The cap closes the top of an oil-filled shock absorber and hangs it from a pivot on a robot's frame. Measuring down from the pivot's centre, the shock's tube ends at 9 mm, with a plain nose 12 mm across and 2 long that enters an O-ring of 1 mm cord, laid in the cap beforehand; below the nose it has an M13 × 0.75 thread. A spring collar 19 mm across starts at 16.5 mm. The pivot pin is 6 mm, inside a soft bush 8 mm across and 6 long, with 6.4 mm between the faces beside it, and the shock leans up to 4° on that bush. The frame rail is 10 mm above the pivot. The cap is pushed with 106 N and pulled with up to 25 N. It must hold oil and come off for refilling. Make 2,400 a year.

Nearly all of it is round about one axis, so it is turned from 6061-T6 bar; the eye's sides, the spanner flats and the cross bore follow on the mill.

The eye is an 11.5 mm ball cut to 5.6 mm wide, a little narrower than the bush. When the shock leans, the soft bush touches the side faces before metal does. A 7 mm neck joins it to the cap.

The body is 16 mm across, inside the collar's 19. It is threaded from below over 5.5 mm. Above the thread is a groove 13.6 mm across and 2 high. That leaves 0.8 mm round the tube's nose for the 1 mm O-ring, a squeeze of 20%.

For refilling, six flats 15 mm across take a spanner. They thin the wall to 0.7 mm beside the groove. The push goes from the tube's end into the 2.5 mm floor, but the collar also touches the cap's lower end and can send it up the thin wall. That wall has 45 mm² of section: even the whole 106 N makes only 2.4 MPa there, and the 25 N pull 0.6 MPa. The cap is polished.

CAD program (CadQuery, mm):

```python
"""Shock cap."""

import math

import cadquery as cq

BREAK = 0.5  # chamfers on the body's outer edges
EYE_D = 11.5
EYE_W = 5.6
EYE_BORE = 8
EYE_NECK = 7
CAP_FLATS, CAP_FLATS_END = 15, -12.5
CAP_D, CAP_TOP, CAP_END, CAP_FLOOR, CAP_GROOVE = 16, -6.5, -16.5, -9, (13.6, 2)
TUBE_D = 13


def eye(neck_to, flats):
    """A ball with two flats and a bore along y, on a neck."""
    neck = cq.Workplane("XY").circle(EYE_NECK / 2).extrude(neck_to)
    bore = cq.Workplane("XZ").circle(EYE_BORE / 2).extrude(EYE_D, both=True)
    return (
        cq.Workplane("XY")
        .sphere(EYE_D / 2)
        .union(neck)
        .intersect(cq.Workplane("XY").box(2 * EYE_D, EYE_W, 2 * flats))
        .cut(bore)
    )


cap = (
    cq.Workplane("XY", origin=(0, 0, CAP_END))
    .circle(CAP_D / 2)
    .extrude(CAP_TOP - CAP_END)
    .edges("%CIRCLE")
    .chamfer(BREAK)
)
flats = (
    cq.Workplane("XY", origin=(0, 0, CAP_TOP))
    .circle(CAP_D)
    .polygon(6, CAP_FLATS / math.cos(math.pi / 6))
    .extrude(CAP_FLATS_END - CAP_TOP)
)
floor = cq.Workplane("XY", origin=(0, 0, CAP_FLOOR))
tube = floor.circle(TUBE_D / 2).extrude(CAP_END - CAP_FLOOR)
groove = floor.circle(CAP_GROOVE[0] / 2).extrude(-CAP_GROOVE[1])

result = cap.cut(flats).union(eye(CAP_TOP, -CAP_TOP)).cut(tube).cut(groove)
```
